- Supports a half-rack turbo pump controller behind a 4 U rack panel. The controller is put in from the front, through a window in that panel.
- Datum: the middle of the panel's back.
- The window is 206 mm wide and 130 mm high, and its middle lies 12 mm up. The controller's underside is level with the window's lower edge, 53 mm down.
- Notches for the controller's latches widen the window to 226 mm, between 11 and 29 mm down. They must stay clear.
- The panel has four holes for M3 screws, 138 mm to either side, 41 mm down and 59 mm up.
- Load: 5 kg, taken as 50 N, centred about 95 mm behind the panel.
- The controller's cables are tied along the right side, on two push-in posts that need 5.5 mm holes.
- Room: the panel is 177 mm high, and the rack opening is 451 mm wide.
- Indoors, 18 to 30 °C; 60 a year.

All the support has to come from the panel, so the cradle is a yoke that lies flat on the panel's back, with a tray folded rearward from it. One piece of 2 mm DC01 makes both, laser cut, folded and powder coated.

- **Yoke:** 300 x 156 mm, with arms 34 mm wide that take the screws beside the window. The gap between them is 232 mm. It clears the latch notches by 3 mm a side, and the tray with its flanges, about 229 mm wide when flat, is cut from between the arms.
- **Tray:** 192 mm wide and 190 mm deep, its top level with the window's lower edge, so the controller slides straight on. Flanges of 22 mm turn down at both sides and leave the top flat.
- **Root:** the flanges stop 3 mm short of the yoke, so plain sheet carries the bending there: 50 × 95 / (182 × 2² / 6) = 39 MPa.
- **Holes:** four of 4.2 mm for M3 clinch nuts, and two of 5.5 mm in the right flange for the cable posts.

The model, in FreeCAD:

```python
"""Cradle. A yoke behind the adapter panel, with the controller's tray folded back from between its arms."""

import FreeCAD as App
import Part
from FreeCAD import Vector

CLEAR = {2.9: 3.2, 3: 3.4, 4: 4.5, 5: 5.5, 6: 6.6, 10: 11, 12: 13.5}
CLINCH = {3: (4.2, 6.3, 1.5), 4: (5.4, 7.9, 2), 5: (6.4, 8.7, 2), 6: (8.7, 11, 4)}  # shank, body, height
THICK_T = 2
WINDOW = (206, 130)
WINDOW_Y = 12
CRADLE_SCREWS = [(x, y) for x in (-138, 138) for y in (-41, 59)]
CRADLE_W, CRADLE_L, CRADLE_FLANGE, YOKE, YOKE_GAP = 192, 190, 22, (300, 156), 232
CRADLE_POSTS = {"cradle": (-67, -85), "motor": (-67, -165)}  # y and z


def round_edges(shape, r, middles):
    """Fillet the edges that have their middles at these points."""
    edges = [e for e in shape.Edges if any(e.CenterOfMass.isEqual(m, 1e-5) for m in middles)]
    return shape.makeFillet(r, edges)


def channel(w, depth, t, z0, z1, y):
    """Channel with its back on y and its flanges toward -y; each bend has an inside radius of t."""
    z = (z0 + z1) / 2
    outer = Part.makeBox(w, depth, z1 - z0, Vector(-w / 2, y - depth, z0))
    outer = round_edges(outer, 2 * t, [Vector(x, y, z) for x in (-w / 2, w / 2)])
    inner = Part.makeBox(w - 2 * t, depth - t, z1 - z0, Vector(-w / 2 + t, y - depth, z0))
    inner = round_edges(inner, t, [Vector(x, y - t, z) for x in (-w / 2 + t, w / 2 - t)])
    return outer.cut(inner)


sill, relief = WINDOW_Y - WINDOW[1] / 2, 2.5 * THICK_T
low, half = sill - 30, CRADLE_W / 2 - relief

# yoke
yoke = Part.makeBox(YOKE[0], YOKE[1], THICK_T, Vector(-YOKE[0] / 2, low, -THICK_T))
corners = [Vector(x, y, -THICK_T / 2) for x in (-YOKE[0] / 2, YOKE[0] / 2) for y in (low, low + YOKE[1])]
yoke = round_edges(yoke, 4, corners)
yoke = yoke.cut(Part.makeBox(YOKE_GAP, YOKE[1], 3 * THICK_T, Vector(-YOKE_GAP / 2, sill - relief, -2 * THICK_T)))

# bend from the yoke into the tray
bend = Part.makeBox(2 * half, sill - low, CRADLE_L, Vector(-half, low, -CRADLE_L))
bend = round_edges(bend, 2 * THICK_T, [Vector(0, sill, 0)])
inside = Part.makeBox(2 * half, sill - low - THICK_T, CRADLE_L - THICK_T, Vector(-half, low, -CRADLE_L))
inside = round_edges(inside, THICK_T, [Vector(0, sill - THICK_T, -THICK_T)])
bend = bend.cut(inside)

tray = channel(CRADLE_W, CRADLE_FLANGE, THICK_T, -CRADLE_L, -relief, sill)
cradle = yoke.multiFuse([bend, tray]).removeSplitter()

holes = [Part.makeCylinder(CLINCH[3][0] / 2, 3 * THICK_T, Vector(x, y, -2 * THICK_T)) for x, y in CRADLE_SCREWS]
holes += [
    Part.makeCylinder(CLEAR[5] / 2, 3 * THICK_T, Vector(CRADLE_W / 2 - 2 * THICK_T, y, z), Vector(1, 0, 0))
    for y, z in CRADLE_POSTS.values()
]
cradle = cradle.cut(holes)

result = cradle
Part.show(result)
```
